At the upper end of a robot's spring balancer, a closing disc carries the whole pull, up to 15.3 kN, from the tube's edge to a cast steel eye in the middle. The tube is 215.9 mm across with a bore of 206.4 mm. The eye has a shoulder 54 mm across and a spigot of 24.8 mm, 12 mm long. Neither joint is ever opened. For fitting and removal, two M12 screws through the disc, 76 mm either side of the middle, must hold the piston against up to 6 kN of spring load. In service the same places let the tube breathe. 800 are made a year.

The pull arrives at the rim and leaves at the centre, so the disc bends like a plate. With 18 mm of thickness, a 54 mm shoulder and simple support at the tube, 15.3 kN gives about 62 MPa, which is comfortable for S355 even if the holes double it.

The rim takes 12 mm of that thickness at the full 215.9 mm. The other 6 mm is a spigot of 204.4 mm that centres the disc in the tube. A 25 mm hole takes the eye's spigot and keeps it straight for welding.

The two M12 threads go right through, each for 3 kN from a service screw, and take breather plugs afterwards. The disc is turned from a sawn blank, then drilled and tapped. The outer edge is bevelled 3 mm, and it is painted after welding.

The part in build123d (millimetres):

```python
"""Balancer head, drawn upside down: the eye's face lies on z = 0, and z points into the tube."""

import math
from collections import namedtuple
from build123d import *

STOCK = 3  # machining stock on castings
LEAD_IN, PAD_CORNER = 0.8, 9.5
PITCH = {3: 0.5, 4: 0.7, 5: 0.8, 6: 1, 8: 1.25, 10: 1.5, 12: 1.75, 14: 2, 16: 2, 20: 2.5}
TUBE_D = 215.9
TUBE_EDGE = 3
TUBE_WALL = 4.76
TUBE_CAP = 12


def polar(r, degrees):
    return r * math.cos(math.radians(degrees)), r * math.sin(math.radians(degrees))


CUT = Mode.SUBTRACT
FLIP = Rot(180, 0, 0)


def grid(place, xs, ys):
    return [place * Pos(x, y) for x in xs for y in ys]


def corners(*points):
    """The corner circles of an anticlockwise polygon (u, v, radius); a hollow corner gets a negative radius."""
    circles = []
    for before, (u, v, r), after in zip(points[-1:] + points, points, points[1:] + points):
        a, b = Vector(before[0] - u, before[1] - v).normalized(), Vector(after[0] - u, after[1] - v).normalized()
        centre = Vector(u, v) + (a + b).normalized() * (r / math.sin(math.radians(a.get_angle(b)) / 2))
        circles.append((centre.X, centre.Y, math.copysign(r, b.cross(a).Z)))
    return circles


def oblong(u0, u1, v0, v1, r):
    return corners((u0, v0, r), (u1, v0, r), (u1, v1, r), (u0, v1, r))


def outline(circles, inset=0):
    """The line that a belt takes anticlockwise round circles (u, v, radius)."""
    normals = [math.degrees(math.atan2(b[1] - a[1], b[0] - a[0]) - math.acos((a[2] - b[2]) / math.dist(a[:2], b[:2])))
               for a, b in zip(circles, circles[1:] + circles)]

    def point(k, angle):
        u, v, r = circles[k % len(circles)]
        return Vector(u, v) + Vector(*polar(r - inset, angle))

    edges = []
    for k, leaves in enumerate(normals):
        comes = normals[k - 1]
        turn = (leaves - comes) % 360 if circles[k][2] > 0 else -((comes - leaves) % 360)
        edges.append(Edge.make_three_point_arc(point(k, comes), point(k, comes + turn / 2), point(k, leaves)))
        edges.append(Edge.make_line(point(k, leaves), point(k + 1, leaves)))
    return Wire(edges)


def slab(circles, levels, along="y", edge=0):
    """An outline drawn through levels (place, inset), so with draft and bevels; edge rounds the last level."""
    planes = [{"x": Plane.YZ.offset(w), "y": Plane.XZ.offset(-w), "z": Plane.XY.offset(w)}[along] for w, _ in levels]
    solid = Solid.make_loft([plane * outline(circles, inset) for plane, (_, inset) in zip(planes, levels)], ruled=True)
    rim = [e for e in solid.edges() if abs(planes[-1].to_local_coords(e.center()).Z) < 1e-3]
    return solid.fillet(edge, rim) if edge else solid


def prism(circles, start, end, along="y"):
    return slab(circles, [(start, 0), (end, 0)], along)


def section(*points):
    """Half the section (diameter, z) of a round piece."""
    return Face(Wire.make_polygon([(d / 2, 0, z) for d, z in points]))


Feature = namedtuple("Feature", "kind name places d depth inner pitch", defaults=(STOCK + 1, 0, None))


def tap_depth(feature):
    """The drill goes three pitches deeper than the thread."""
    return feature.depth + 3 * (feature.pitch or PITCH[feature.d])


def cutter(feature):
    kind, _, _, d, depth, inner, pitch = feature
    if kind == "pad":
        return prism(oblong(-d[0] / 2, d[0] / 2, -d[1] / 2, d[1] / 2, PAD_CORNER), 0, depth, "z")
    if kind == "recess":
        return prism(opening(d), -depth, 0, "z")
    if kind == "face":
        points = [(0, 0), (d, 0), (d, depth), (0, depth)]
    elif kind == "seat":
        points = [(0, -depth), (d, -depth), (d, -LEAD_IN), (d + 2 * LEAD_IN, 0), (0, 0)]
    elif kind == "spigot":
        points = [(d, 0), (inner, 0), (inner, depth), (d - 2 * LEAD_IN, depth), (d, depth - LEAD_IN)]
    elif kind == "tap":
        core = round(d - (pitch or PITCH[d]), 1)
        points = [(0, -tap_depth(feature)), (core, -tap_depth(feature)), (core, -depth), (d, -depth), (d, 2), (0, 2)]
    else:
        points = [(0, -depth), (d, -depth), (d, 0), (0, 0)]
    return Solid.revolve(section(*points), 360, Axis.Z)


def machine(features):
    """Cuts faces, seats and holes into the part that is being built."""
    for kinds in (("face", "pad", "spigot", "groove"), ("seat", "bore", "recess"), ("fit", "hole", "ream", "tap")):
        if cutters := [place * cutter(f) for f in features if f.kind in kinds for place in f.places]:
            add(cutters, mode=CUT)


def opening(window):
    length, width, corner = window
    return oblong(-length / 2, length / 2, -width / 2, width / 2, corner)


def turned(*points, edge=0.6):
    """A round piece from its half section (diameter, z), taken anticlockwise; its outer corners are chamfered."""
    with BuildPart() as piece:
        with BuildSketch(Plane.XZ) as half:
            spots = [Vector(d / 2, z) for d, z in points]
            Polygon(*spots, align=None)
            outer = [b for a, b, c in zip(spots[-1:] + spots, spots, spots[1:] + spots) if b.X > 0 and (b - a).normalized().cross((c - b).normalized()).Z > 0.8]
            if edge:
                chamfer([v for v in half.vertices() if any((Vector(v) - b).length < 1e-6 for b in outer)], edge)
        revolve(axis=Axis.Z)
    return piece.part


TUBE_BORE = TUBE_D - 2 * TUBE_WALL
IN_TUBE = TUBE_BORE - 2  # goes into the tube as it is drawn
SPRING_SEAT = TUBE_CAP + 6
SERVICE_HOLES = grid(FLIP, (-76, 76), (0,))  # two M12 x 50 screwed in here hold the piston while the balancer is fitted or taken off
BALANCER_HEAD_JIG = [Feature("tap", "service screws", SERVICE_HOLES, 12, SPRING_SEAT + 4)]
CAP_RIM = [(TUBE_D - 2 * TUBE_EDGE, 0), (TUBE_D, TUBE_EDGE), (TUBE_D, TUBE_CAP), (IN_TUBE, TUBE_CAP), (IN_TUBE, SPRING_SEAT)]


def balancer_head_blank():
    return turned((25, 0), *CAP_RIM, (25, SPRING_SEAT), edge=LEAD_IN)


with BuildPart() as head:
    add(balancer_head_blank())
    machine(BALANCER_HEAD_JIG)

result = head.part
```
